A vehicle's welded frame needs a level rail along each side, between two end posts whose facing sides stand 535 mm either way from the rail's mid-length. Uprights carry it from below at ±270 mm, and cross rails meet its inner side at ±235 mm. An equipment shelf lies 20 mm above the rail's axis and takes M6 screws at -400, 0 and 400 mm. A side panel lies 20 mm outside the axis and takes M5 screws at ±460 mm; on one side of the vehicle it also has screws at ±153 mm. All screws go in from outside, after welding and painting. Shelf and equipment weigh about 65 kg, shared by two rails, with threefold shocks. Use is indoors, and 60 rails are needed a year.

Half of 65 kg is 320 N, or 960 N in a shock. If all of it fell midway between the uprights, 960 x 540 / 4 = 130 N m would stress a 40 x 40 x 3 mm tube to about 30 MPa at its top hole. S235 yields at 235 MPa, so the tube is ample. It is sawn to 1,070 mm, which fills the space between the posts, and its flat faces meet shelf and panel directly.

Nobody can hold a nut inside a closed tube, and a 3 mm wall gives an M6 screw only three threads. The holes are therefore made for blind rivet nuts: 7 mm for M5 and 9 mm for M6, each with a small lead-in so that the nut's head sits flush. Every rail gets all four side holes. They lie evenly about the middle, so one piece turned round serves either side of the vehicle, and two holes stay empty on one of them.

CAD program (CadQuery, mm):

```python
"""Middle rail."""

import cadquery as cq

LEAD_IN = 0.5
RIVET_NUTS = {4: (6, 10.5, 4.5), 5: (7, 12.5, 5.5), 6: (9, 14.5, 6.5)}  # reduced head: hole, length, thread at the far end

SEAM_X = 535
FRAME_TUBE, FRAME_WALL, FRAME_R = 40, 3, 4
PANEL_SCREW_X = (-460, -153, 153, 460)
SHELF_SCREW_X = (-400, 0, 400)


def frame_tube(length, sides, tops):
    """A square tube along X. sides: for M5 rivet nuts in its -y wall; tops: for M6 ones in its top."""
    half = FRAME_TUBE / 2
    inner = FRAME_TUBE - 2 * FRAME_WALL
    side_hole, top_hole = RIVET_NUTS[5][0], RIVET_NUTS[6][0]
    bore = cq.Workplane("XY").box(length, inner, inner).edges("|X").fillet(FRAME_R - FRAME_WALL)
    return (
        cq.Workplane("XY")
        .box(length, FRAME_TUBE, FRAME_TUBE)
        .edges("|X")
        .fillet(FRAME_R)
        .cut(bore)
        .copyWorkplane(cq.Workplane("XZ", origin=(0, -half, 0)))
        .pushPoints([(x, 0) for x in sides])
        .cskHole(side_hole, side_hole + 2 * LEAD_IN, 90, depth=half)
        .copyWorkplane(cq.Workplane("XY", origin=(0, 0, half)))
        .pushPoints([(x, 0) for x in tops])
        .cskHole(top_hole, top_hole + 2 * LEAD_IN, 90, depth=half)
    )


result = frame_tube(2 * SEAM_X, sides=PANEL_SCREW_X, tops=SHELF_SCREW_X)
```
